- Two of these hold the foot of a linear actuator that tilts a loaded platform.
- Measure from the actuator's lower pin, 12 mm in diameter.
- The actuator's eye is 30 mm wide and sits between the pair.
- They are fixed to a stainless steel cross member, 60 wide and 25 high. Its front face is 20 behind the pin and its top 8 above.
- The actuator pushes with up to 10 kN, shared by the pair. It swings from 16 to 81 degrees above forward, so the reaction turns from rearward to almost straight down.
- Its gear case swings with it, with the near face 20 from the pin.
- Stair edges can reach up to 35 below the pin.
- Rain and splashed grit.
- 1,200 a year.

Each lug carries 5 kN. In 6 mm plate with a 12 mm hole that is 5,000 / (12 × 6) = 69 MPa on the hole's wall, which stainless steel 304 bears. The same steel welds to the cross member.

The end round the pin has a radius of 16 mm. It leaves 10 mm of metal round the hole and 4 mm to the swinging gear case.

With the actuator near upright, the push acts 20 mm ahead of the member's face: 5 kN × 20 mm = 100 N m on each lug. A lug welded to the face alone would pull at the top of a short weld. This one hooks 30 mm back over the top of the member, where a weld takes that pull.

The shape is flat, so it is laser-cut. The hole starts 1 mm small, and the pair is reamed in line after welding so that the pin goes through both.

CAD program (CadQuery, mm):

```python
"""Lower lug. Hooks over the cross member; its origin is the actuator's lower pin."""

import math
import cadquery as cq

BEAM_H = 25
BEAM_Z = 28
CROSS_X, CROSS_W = 150, 60
LOW_PIN = (200, 45)
EYE_PIN_D = 12
EYE_R = 16
LUG_T = 6

front, top, bottom = CROSS_X + CROSS_W / 2 - LOW_PIN[0], BEAM_Z + BEAM_H - LOW_PIN[1], BEAM_Z + 2 - LOW_PIN[1]

# The lower edge runs from the front bottom corner tangent to the underside of the eye
heading = math.atan2(-bottom, -front) - math.asin(EYE_R / math.hypot(front, bottom))
tangent = (EYE_R * math.sin(heading), -EYE_R * math.cos(heading))

result = (
    cq.Workplane("XY")
    .moveTo(front, bottom)
    .lineTo(*tangent)
    .threePointArc((EYE_R, 0), (0, EYE_R))
    .lineTo(front - 30, top + 8)
    .lineTo(front - 30, top)
    .lineTo(front, top)
    .close()
    .extrude(LUG_T)
    .faces(">Z")
    .workplane(origin=(0, 0, 0))
    .hole(EYE_PIN_D)
)
```
